- Holds the shape of a drone's thin nose shell at x 512, and the front end of the battery tray.
- Heights are from the ground, widths from the centre plane.
- The shell tapers forward. Just behind this place its outside is 112 wide and runs from z 159 to 280; the skin is 0.8 thick.
- The tray is 3 thick with its top at z 184. It butts on the frame's rear face and has a tab 40 wide and 3 thick.
- Two 3 mm air hoses run from the nose probe, at z 207, to a sensor on the tray.
- If the packs (4.6 kg) are thrown forward at 6 g, the tray pushes with 271 N.
- Inside the body, -20 to 60 °C; 200 a year.

A ring does this job: the shell needs support round its edge, and the hoses need the middle. It is laser-cut from 3 mm plywood. The outline is taken at the frame's front face, where the nose is narrower, so a square-cut edge goes in without trimming. At the rear face it stands off the skin, by about 0.8 mm at the keel and 1.8 mm at the crown: thickened glue must fill this wedge, or the bond is not 3 mm wide.

The window is 78 × 75 mm with 30 mm corners, from z 189 to 264. It leaves roughly 14 mm of ring at the sides and passes both hoses freely.

The tray's tab enters a slot of 40.2 × 3.2 mm. The full plate below the window backs the tray's edge. If this frame took all 271 N, its bond to the shell, about 350 × 3 mm, would see 0.3 MPa in shear.

The model, in build123d:

```python
"""Nose frame."""

import math
from bisect import bisect
from functools import cache
from itertools import accumulate
from build123d import *

GLUE = 0.15  # bond line between a skin and what it holds
SHELL_DRAFT = 1.5  # degrees, at the parting of pod and booms
PLY = 3
POD = ((-368, 26, 195, 275, 237, 2.3, 2.3), (-300, 47, 176, 283, 250, 2.4, 2.6), (-220, 65, 162, 294, 266, 2.6, 2.9),
       (-135, 80, 154, 312, 282, 2.8, 3), (-40, 90, 148, 331, 296, 3.4, 3), (60, 94, 146, 337, 300, 3.6, 3),
       (160, 95, 146, 338, 290, 2.9, 3), (260, 94, 146, 338, 268, 2.5, 3), (360, 88, 146, 332, 248, 2.4, 2.8),
       (440, 76, 148, 313, 234, 2.3, 2.6), (510, 56, 159, 280, 222, 2.2, 2.3), (560, 35, 178, 247, 213, 2.1, 2.1),
       (585, 19, 192, 225, 209, 2, 2), (596, 7, 200, 214, 207, 2, 2))
POD_WALL = 0.8
NOSE_FRAME_X = 512
BATTERY_Z = 184
TAB_WIDTH = 20


def sin(degrees):
    return math.sin(math.radians(degrees))


def cos(degrees):
    return math.cos(math.radians(degrees))


def tan(degrees):
    return math.tan(math.radians(degrees))


def between(points, u):
    """Straight interpolation in a table of (u, v) whose u rises."""
    k = min(max(bisect([p[0] for p in points], u), 1), len(points) - 1)
    (u0, v0), (u1, v1) = points[k - 1], points[k]
    return v0 + (v1 - v0) * (u - u0) / (u1 - u0)


def blend(rows, x):
    """The row at x, on fair curves that pass through the given rows and never overshoot them."""
    k = min(max(bisect([r[0] for r in rows], x) - 1, 0), len(rows) - 2)
    step = rows[k + 1][0] - rows[k][0]
    t = (x - rows[k][0]) / step

    def slope(i, column):
        p, q = ((rows[j + 1][column] - rows[j][column]) / (rows[j + 1][0] - rows[j][0]) for j in (max(i - 1, 0), min(i, len(rows) - 2)))
        return 2 * p * q / (p + q) if p * q > 0 else 0

    return [(1 + 2 * t) * (1 - t) ** 2 * rows[k][c] + t * (1 - t) ** 2 * step * slope(k, c)
            + t * t * (3 - 2 * t) * rows[k + 1][c] + t * t * (t - 1) * step * slope(k + 1, c) for c in range(1, len(rows[0]))]


@cache
def contour(rows, x, wall=0, count=24):
    """Evenly spaced (y, z) up the left side of a pod or boom section, wall inside the skin."""
    if wall:
        fine, aft, fore = (contour(rows, x + d, 0, 96) for d in (0, -0.25, 0.25))
        points = []
        for k in range(0, 97, 96 // count):
            (y0, z0), (y1, z1) = fine[max(k - 1, 0)], fine[min(k + 1, 96)]
            ny, nz, _ = Vector((z1 - z0) * (0 < k < 96), y0 - y1).normalized()
            depth = wall * math.hypot(1, 2 * ((fore[k][0] - aft[k][0]) * ny + (fore[k][1] - aft[k][1]) * nz))
            points.append((fine[k][0] - depth * ny, fine[k][1] - depth * nz))
        return points
    half, keel, crown, mid, above, below = blend(rows, x)
    fine = []
    for angle in range(-90, 91):
        high, n = (crown - mid, above) if angle > 0 else (mid - keel, below)
        radius = (cos(angle) ** n + abs(sin(angle)) ** n) ** (-1 / n)
        y = round(half * radius * cos(angle), 9)
        fine.append((y, mid + (high - tan(SHELL_DRAFT) * y) * radius * sin(angle)))
    run = [0, *accumulate(math.dist(a, b) for a, b in zip(fine, fine[1:]))]
    tables = [list(zip(run, column)) for column in zip(*fine)]
    return [tuple(between(table, run[-1] * k / count) for table in tables) for k in range(count + 1)]


def flank(rows, x, wall, side):
    points = [Vector(x, side * y, z) for y, z in contour(rows, x, wall)]
    step = (points[1] - points[0]).length
    ways = [Vector(0, way * side, tan(SHELL_DRAFT)) * step for way in (1, -1)]
    return Edge.make_spline(points, ways, parameters=list(range(len(points))), scale=False)


def frame_face(x, thick=PLY):
    """The pod's inside at the narrower face of a frame, with y across and z up the sketch."""
    narrow = x + math.copysign(thick / 2, x - 200)
    face = Face(Wire([flank(POD, narrow, POD_WALL + GLUE - 0.05, side) for side in (1, -1)]))
    face = Plane.YZ.offset(narrow).to_local_coords(face)
    return face if face.normal_at().Z > 0 else -face


with BuildPart() as frame:
    with BuildSketch():
        add(frame_face(NOSE_FRAME_X))
        with Locations((0, 226.5)):
            RectangleRounded(78, 75, 30, mode=Mode.SUBTRACT)
        with Locations((0, BATTERY_Z - PLY / 2)):
            Rectangle(2 * TAB_WIDTH + 0.2, PLY + 0.2, mode=Mode.SUBTRACT)
    extrude(amount=PLY / 2, both=True)

result = frame.part
```
